- Back and sides of a box that shields a laser profile sensor from sparks. It hangs under a steel tray and is welded to it.
- Datum: the tray's underside, the box's middle and its front face.
- The sensor is 130 wide, 40 deep and 60 mm high, 0.45 kg. It hangs on the back wall by two M4 screws, 100 mm apart and 110 mm down.
- The removable front is 2 mm sheet, 214 mm wide. It takes M3 screws at x = ±96, at 20, 70 and 120 mm down.
- The front carries the box's floor, whose upper face is 148 mm down and which reaches 80 mm back.
- 40 a year.

One folded strip gives back, sides and front lips with no corner to weld. I use 2 mm DC01, laser-cut and bent four times with a 2 mm inside radius. Sensor, front and floor weigh little over a kilogram, so the sheet only has to hold threads and stop sparks.

It is 214 mm wide and ends 80 mm behind the front's face, flush with the front and floor. The lips turn in 18 mm, enough to hold M3 clinch nuts in 4.2 mm holes 11 mm in from the frame's sides, and start 2 mm back so that the front lies flush. The frame is 145.5 mm high and ends 2.5 mm above the floor. The floor can then slide in with the front without scraping.

Two 4.5 mm holes in the back take the sensor's screws from outside, while the tray is still on the bench.

The part in CadQuery (millimetres):

```python
"""Tall box frame. Back and sides. It hangs under z = 0, with the box's front at y = 0."""

import cadquery as cq

CLEARANCE = {3: 3.4, 4: 4.5, 5: 5.5, 6: 6.6, 8: 9, 10: 11, 12: 13.5}
CLINCH = {3: (4.2, 6.3, 1.5), 4: (5.4, 7.9, 2)}  # self-clinching nuts: hole, body, height
THIN_SHEET = 2
BOX_WIDTH = 214
BOX_DEPTH = 80
BOX_LIP = 18
BOX_HEIGHT = 150
BOX_SCREWS = (20, 70, 120)
LASER = (130, 40, 60)

BOX_SCREW_X, LASER_SCREW_X = BOX_WIDTH / 2 - 11, 50

box_frame_height = BOX_HEIGHT - 2 * THIN_SHEET - 0.5
laser_level = 10 + LASER[2] / 2 - BOX_HEIGHT
box_screw_spots = [(side * BOX_SCREW_X, -z) for side in (-1, 1) for z in BOX_SCREWS]

# The bent sheet: a rounded tube, open at the front between the lips
opening = (
    cq.Workplane("XY")
    .center(0, THIN_SHEET)
    .rect(BOX_WIDTH - 2 * BOX_LIP, 2 * THIN_SHEET)
    .extrude(-box_frame_height)
)
part = (
    cq.Workplane("XY")
    .center(0, (BOX_DEPTH + THIN_SHEET) / 2)
    .rect(BOX_WIDTH, BOX_DEPTH - THIN_SHEET)
    .extrude(-box_frame_height)
    .edges("|Z")
    .fillet(2 * THIN_SHEET)
    .faces("|Z")
    .shell(-THIN_SHEET)
    .cut(opening)
)

# Clinch nut holes in the lips
nut_holes = (
    cq.Workplane("XZ", origin=(0, THIN_SHEET, 0))
    .pushPoints(box_screw_spots)
    .circle(CLINCH[3][0] / 2)
    .extrude(-THIN_SHEET)
)

# Laser screw holes in the back
laser_holes = (
    cq.Workplane("XZ", origin=(0, BOX_DEPTH - THIN_SHEET, 0))
    .pushPoints([(side * LASER_SCREW_X, laser_level) for side in (-1, 1)])
    .circle(CLEARANCE[4] / 2)
    .extrude(-THIN_SHEET)
)

result = part.cut(nut_holes).cut(laser_holes)
```
